- Squeezes a rubber sleeve onto cables of 17 to 28 mm in an Ex e gland, when a cap nut is tightened. Must insulate.
- Datum: the cage's underside, z = 0, + toward the nut.
- Socket: 37.4 mm at its floor, z = -0.6, opening to 37.7 at z = 14. Sixteen triangular teeth stand on the floor, 6.2 wide, 2.3 high, from 34.4 mm diameter outward.
- Sleeve: 34.4 mm outside, 3 mm wall, z = 1 to 26.5. Its 1.6 mm foot, z = 1 to 4, goes over a 32 mm lip and must be squeezed to 1.2 mm.
- Nut: thread crests 40.8 mm. Its cone narrows from 40.8 mm at z = 27 to 29 mm at z = 33, followed by a 29 mm mouth; all advance 12 mm.
- Inner diameter at the free end: 34.5 mm or more open, 21.5 or less closed.
- Thrust 1,000 N, drag 5 N·m.
- -40 to +70 °C; flame retardant; 100,000 a year.

Each side must close by nearly 7 mm and open again, so this is a slotted collet whose fingers bend. They are 21 mm long, but bend almost only in the 10 mm above the ring, where they are 1.4 mm thick; beyond that they thicken into the heads. The tips swing about a point some 17 mm below them, so the thin part turns by 6.9 / 17 = 0.41 rad. With the nut's mouth bearing 17 mm above the roots, the curvature there is 1.4 times the mean, and the strain about 1.4 × 0.41 / 10 × 0.7 = 4%. Glass-filled polyamide could snap at that; unfilled PA6 V0 yields and keeps some set.

- **Ring:** 4 mm high and 34.4 mm inside, which leaves 1.2 mm over the lip for the foot.
- **Notches:** they sit on the teeth's flanks, with the underside 0.6 mm off the floor, so a gate scar there does no harm.
- **Slots:** 1.2 mm at a rounded root and 3 mm at the tip. They nearly shut at full closing and leave the roots 5.8 mm wide against the drag. That drag still bends them sideways at about 50 MPa, so some twist is accepted.
- **Heads:** 40.4 mm across to pass the thread crests, 2.8 mm thick, with tips rounded 1 mm for the cone.

It is injection moulded, with a core blade for each slot.

CAD program (build123d, mm):

```python
"""Clamp cage. A slotted collet. It seats on the flanks of its notches, so that the gate's scar under the ring stands clear."""

from math import radians, tan
from build123d import *

DRAFT, BLEND_R = 0.5, 0.5
SLOPE = tan(radians(DRAFT))
SOCKET_MOUTH = 37.7
LEDGE_Z = 14.9
KEY_W, KEY_H = 6.2, 2.3  # a pointed tooth under each finger centres the cage and stops it turning
LIP_D = 32
LIP_TOP = 19.5
CAGE_D, CAGE_L, RING_H = 37.2, 25, 4  # the ring squeezes the seal's foot onto the lip
FINGERS, FINGER_T, SLOT_ROOT, SLOT_TIP = 16, 1.4, 1.2, 3  # the tapered slots all but shut as the nut meets its stop
HEAD_D, HEAD_Z, HEAD_L, TIP_R = 40.4, 14, 6.5, 1  # the nut's cone bears on the heads' tips, then its mouth on their backs
SEAL_D = CAGE_D - 2 * FINGER_T
CAGE_Z = LIP_TOP - RING_H
CAGE_BACK = [(CAGE_D / 2, 0), (CAGE_D / 2 + HEAD_Z * SLOPE, HEAD_Z), (HEAD_D / 2, CAGE_L - HEAD_L), (HEAD_D / 2, CAGE_L - TIP_R)]
FINGER_PLACES = PolarLocations(0, FINGERS, 180 / FINGERS).locations


def keys(inner_d):
    """A ring of pointed teeth on z = 0, from this diameter into the socket's wall."""
    with BuildPart() as key:
        with BuildSketch(Plane.YZ):
            Polygon((-KEY_W / 2, 0), (KEY_W / 2, 0), (0, KEY_H), align=None)
        extrude(amount=SOCKET_MOUTH / 2)
        Cylinder(inner_d / 2, 2 * RING_H, mode=Mode.SUBTRACT)
    return [place * key.part for place in FINGER_PLACES]


notches = keys(LIP_D)
with BuildPart() as slot:
    with BuildSketch(Plane.YZ):
        with BuildLine():
            root = CenterArc((0, RING_H + SLOT_ROOT / 2), SLOT_ROOT / 2, 180, 180)
            Polyline(root @ 0, (-SLOT_TIP / 2, CAGE_L), (SLOT_TIP / 2, CAGE_L), root @ 1)
        make_face()
    extrude(amount=HEAD_D)
with BuildPart() as cage:
    with BuildSketch(Plane.XZ) as section:
        with BuildLine():
            wall = Polyline((HEAD_D / 2 - TIP_R, CAGE_L), (SEAL_D / 2 + CAGE_L * SLOPE, CAGE_L), (SEAL_D / 2, KEY_H),
                            (SEAL_D / 2 + KEY_H * SLOPE, 0), *CAGE_BACK)
            RadiusArc(wall @ 0, wall @ 1, TIP_R)
        make_face()
        fillet(section.vertices().group_by(Axis.Y)[-1].sort_by(Axis.X)[0], BLEND_R)
    revolve(axis=Axis.Z)
    with PolarLocations(0, FINGERS):
        add(slot.part, mode=Mode.SUBTRACT)
    with Locations((0, 0, LEDGE_Z - CAGE_Z)):
        add(notches, mode=Mode.SUBTRACT)

result = cage.part
```
